At the tail of a drone a radio antenna and a safety-pin socket need a mount that can be reached from behind. They go under a 25 mm square boom; measure from its rear end and its underside. An M5 bolt with its head below comes through the boom 17 mm ahead of the end. The antenna is a flexible whip, 190 mm long and 22 g, that points straight aft. It has a 6.35 mm threaded neck and a base 13 mm across, and sits 40 mm below the boom. The socket has a 6 mm neck, a 10 mm hexagon nut behind and a 9 mm body in front, 20 mm below the boom. Both are fixed by nuts on a panel of up to 3 mm. Rain, wind and a 3 g landing are the loads. Sixty a year.

One face lies against the boom and one stands square to the antenna, so a single right-angle bend does it. I cut 2 mm 5052-H32 by laser, since it bends round a 2 mm radius without cracking, then tumble it and anodise it black.

The strip is 25 mm wide, as wide as the boom. The upright leg's rear face is flush with the boom's end and reaches 50 mm down, 10 mm past the antenna's centre. Both necks pass through 6.5 mm holes, 20 mm apart, which leaves room for the antenna's base and the socket's nut side by side.

The top leg runs 32 mm forward from the rear face, with a 5.5 mm hole at 17 mm for the boom's own bolt, so no extra fixing is needed. That leaves 15 mm between bolt and upright for the screw's head. The load is slight: 22 g at 3 g, about 95 mm out, is 0.06 N m.

The part in CadQuery (millimetres):

```python
"""Antenna bracket, drawn upside down: z points down from the boom's underside, and x aft from 4 mm ahead of the boom's end.

CHUTE_Z, WHIP_Z and JACK_Z are heights on the drone; the boom's top lies at CHUTE_Z[0].
"""

import cadquery as cq

CLEAR = {2: 2.4, 3: 3.4, 4: 4.5, 5: 5.5}  # clearance holes, ISO 273
CHUTE_Z = (243, 282, 385, 402)
BOOM = 25
CHUTE_BOLTS = (-445, -375)
WHIP_Z = 178
WHIP_X = -462
SMA = 6.5
JACK_Z = 198
SHEET, SHEET_R = 2, 2  # bent brackets
SHEET_OUT = SHEET_R + SHEET


def angle_sheet(first, second, wide):
    """A leg along +x to the origin, a bend upward and a second leg; the lengths are those of the flats."""
    top = SHEET_OUT + second
    return (
        cq.Workplane("XZ")
        .moveTo(-first, 0)
        .lineTo(0, 0)
        .tangentArcPoint((SHEET_OUT, SHEET_OUT), relative=False)
        .lineTo(SHEET_OUT, top)
        .lineTo(SHEET_R, top)
        .lineTo(SHEET_R, SHEET_OUT)
        .tangentArcPoint((0, SHEET), relative=False)
        .lineTo(-first, SHEET)
        .close()
        .extrude(wide / 2, both=True)
    )


WHIP_LEGS = (28, CHUTE_Z[0] - BOOM - WHIP_Z + 6, BOOM)
WHIP_BOLT = WHIP_X + SHEET_OUT - CHUTE_BOLTS[0]
WHIP_HOLES = [CHUTE_Z[0] - BOOM - z for z in (WHIP_Z, JACK_Z)]

bolt_hole = cq.Workplane("XY").moveTo(WHIP_BOLT, 0).circle(CLEAR[5] / 2).extrude(SHEET)
sma_holes = cq.Workplane("YZ").pushPoints([(0, z) for z in WHIP_HOLES]).circle(SMA / 2).extrude(10)

result = angle_sheet(*WHIP_LEGS).cut(bolt_hole).cut(sma_holes)
```
